Each end of a drone battery's cell stack needs a cushion. The stack weighs 1.17 kg and its end face is 54 mm wide and 72 mm high. The space to fill is 9 mm deep. Measured from the middle of that face, the case supports the cushion at one end only on the rims, 1.2 mm wide, of four hollow stools, 17 x 11 mm, at 17 mm to each side and 30 mm up and down. At the other end, a connector with a flange of 36 x 14 mm reaches into the space, its centre 1.8 mm toward one side. Supply leads come round that same side within 19 mm of mid-height. At the stools' end, leads cross the space from the cells to a circuit board, within 18 mm of mid-height and up to 16 mm toward the other side. The same part should serve both ends. Hard landings and stops reach three times gravity. There are four in each drone, so 40,000 a year.

One shape can serve both ends if it leaves the middle open and keeps foam where the stools are. I use a C: the full 54 x 72 outline, with a notch 44 high that runs in from one side and leaves 9 mm at the other. The connector's flange and the leads fit in the notch. The stools bear on the arms of the C, since they start 24.5 from mid-height and the notch ends at 22.

Closed-cell foam 10 thick goes into the 9 mm space, so it is always squeezed by a tenth and the stack can't rattle. At three times gravity the stack pushes with 34 N. Over the full 1,900 mm² that is 18 kPa, but the four hollow stools bear only with their rims, about 225 mm², and there it is about 150 kPa, so the foam must be chosen for that pressure and mustn't be too soft.

A steel-rule die cuts the outline from sheet. Corners of 2 to 3 mm keep the foam from tearing at the notch.

The part in CadQuery (millimetres):

```python
"""Cell pad, lying flat: the stack's width runs along X and its height along Y."""

import cadquery as cq

CELLS = 12
CELL_T = 6
CELL_W = 54
PAD_T = 10

y, z, slot = CELL_W / 2, CELLS * CELL_T / 2, 22

opening = (
    cq.Workplane("XY", origin=(-y, 0, 0))
    .box(CELL_W - 9, 2 * slot, PAD_T, centered=(False, True, False))
    .edges("|Z and >X")
    .fillet(3)
)

pad = (
    cq.Workplane("XY")
    .box(CELL_W, 2 * z, PAD_T, centered=(True, True, False))
    .edges("|Z")
    .fillet(3)
    .cut(opening)
    # the two corners at the mouth of the slot
    .edges(cq.selectors.BoxSelector((-y - 1, -slot - 1, 1), (-y + 1, slot + 1, PAD_T - 1)))
    .fillet(2)
)

result = pad
```
